- Ends the swing of a toy arm's turntable on one side, and keeps the turntable's rim from lifting.
- Datum: the swing axis, and the floor that the turntable runs on.
- Turntable: 55 mm across, its top 2.5 mm above the floor.
- A block on it, 10 mm wide with flat sides out to 24 mm from the axis, must stop when its centre line is 22° from the stopper's.
- Stopping force: about 50 N sideways, 22 mm from the axis.
- Other parts of the turntable sweep everything within 22 mm of the axis. Behind the block, a plate 11 mm wide passes at 24 to 27 mm; from 8.2 mm above the floor it widens.
- Fixing point: a boss 4.6 mm across and 3.5 mm high, 32.5 mm from the axis, for one 2.3 × 8 mm screw with a 4.4 mm head. The surrounding deck is 1.2 mm above the floor and can be recessed to suit.
- 100,000 a year; fitted by a child.

The piece is a short ABS bar, 7.2 mm wide, that lies along a radius. It starts 22.2 mm from the axis, just outside the parts that sweep past, and ends at 36.5 mm. Its inner corner meets the block's flat side at the required 22°.

The inner end is a nose over the turntable's rim, with 0.25 mm of play, so it holds the rim down without rubbing. Outside the rim a foot goes down to the floor. Sunk in a recess of its own outline, the foot can't turn about the single screw when the block strikes.

The top is 8.2 mm above the floor, no higher than where the passing plate begins to widen. The screw's head is sunk in a 4.8 mm hole over a 1.6 mm seat. The nose is cored from below to keep the walls even. Everything opens up or down, so a simple mould does.

CAD program (FreeCAD, mm):

```python
"""Stopper. It lies along +X from the swing axis, which is Z; the floor that the turntable runs on is at z = 11.8."""

import math

import FreeCAD as App
import Part
from FreeCAD import Vector

DRAFT = 1.0
RIB_DRAFT = 0.6  # thin walls, ribs and bores
WALL = 1.6
PLAY = 0.25  # running fits
EDGE = 0.6  # rounded edges
CLEAR_D = 2.5
SINK_D = 4.8
DISC_D = 55
DISC_Z = (11.8, 14.3)
STOP_R = (22.2, 36.5)
STOP_W = 7.2
STOP_TOP = 20
STOP_SCREW_R = 32.5
STOP_BOSS_Z = 15.3


def outline(x0, x1, y0, y1, z, r=0):
    """A rectangle at height z; r rounds its two corners at x1."""
    if not r:
        return Part.makePolygon([Vector(x0, y0, z), Vector(x1, y0, z), Vector(x1, y1, z), Vector(x0, y1, z), Vector(x0, y0, z)])
    k = r * (1 - math.sqrt(0.5))
    a, b = Vector(x0, y0, z), Vector(x1 - r, y0, z)
    c, d = Vector(x1, y0 + r, z), Vector(x1, y1 - r, z)
    e, f = Vector(x1 - r, y1, z), Vector(x0, y1, z)
    return Part.Wire([
        Part.LineSegment(a, b).toShape(),
        Part.Arc(b, Vector(x1 - k, y0 + k, z), c).toShape(),
        Part.LineSegment(c, d).toShape(),
        Part.Arc(d, Vector(x1 - k, y1 - k, z), e).toShape(),
        Part.LineSegment(e, f).toShape(),
        Part.LineSegment(f, a).toShape(),
    ])


def rise(x0, x1, y0, y1, z0, z1, r=0, taper=DRAFT):
    """A block from z0 to z1, up or down; it narrows by the draft on its way."""
    t = abs(z1 - z0) * math.tan(math.radians(taper))
    start = outline(x0, x1, y0, y1, z0, r)
    end = outline(x0 + t, x1 - t, y0 + t, y1 - t, z1, r - t if r else 0)
    return Part.makeLoft([start, end], True, True)


def bore(d, x, z0, z1):
    """A round pocket from its mouth at z0 to z1."""
    height = abs(z1 - z0)
    end_r = d / 2 - height * math.tan(math.radians(RIB_DRAFT))
    return Part.makeCone(d / 2, end_r, height, Vector(x, 0, z0), Vector(0, 0, 1 if z1 > z0 else -1))


def make_stopper():
    nose = DISC_Z[1] + PLAY
    plan = (STOP_R[0], STOP_R[1], -STOP_W / 2, STOP_W / 2)

    upper = rise(*plan, nose, STOP_TOP, r=2.5)
    upper = upper.makeFillet(EDGE, [e for e in upper.Edges if e.CenterOfMass.z > STOP_TOP - 0.01])

    lower = rise(*plan, nose, DISC_Z[0], r=2.5)
    lower = lower.cut(bore(DISC_D + 4 * PLAY, 0, DISC_Z[0], nose))

    stopper = upper.fuse(lower).removeSplitter()
    pockets = [
        rise(STOP_R[0] + WALL, DISC_D / 2 - 0.2, WALL - STOP_W / 2, STOP_W / 2 - WALL, nose, STOP_TOP - WALL, taper=RIB_DRAFT),
        bore(SINK_D, STOP_SCREW_R, DISC_Z[0], STOP_BOSS_Z),
        bore(SINK_D, STOP_SCREW_R, STOP_TOP, STOP_BOSS_Z + WALL),
        Part.makeCylinder(CLEAR_D / 2, STOP_TOP - DISC_Z[0], Vector(STOP_SCREW_R, 0, DISC_Z[0])),
    ]
    for pocket in pockets:
        stopper = stopper.cut(pocket)
    return stopper.removeSplitter()


result = make_stopper()
Part.show(result)
```
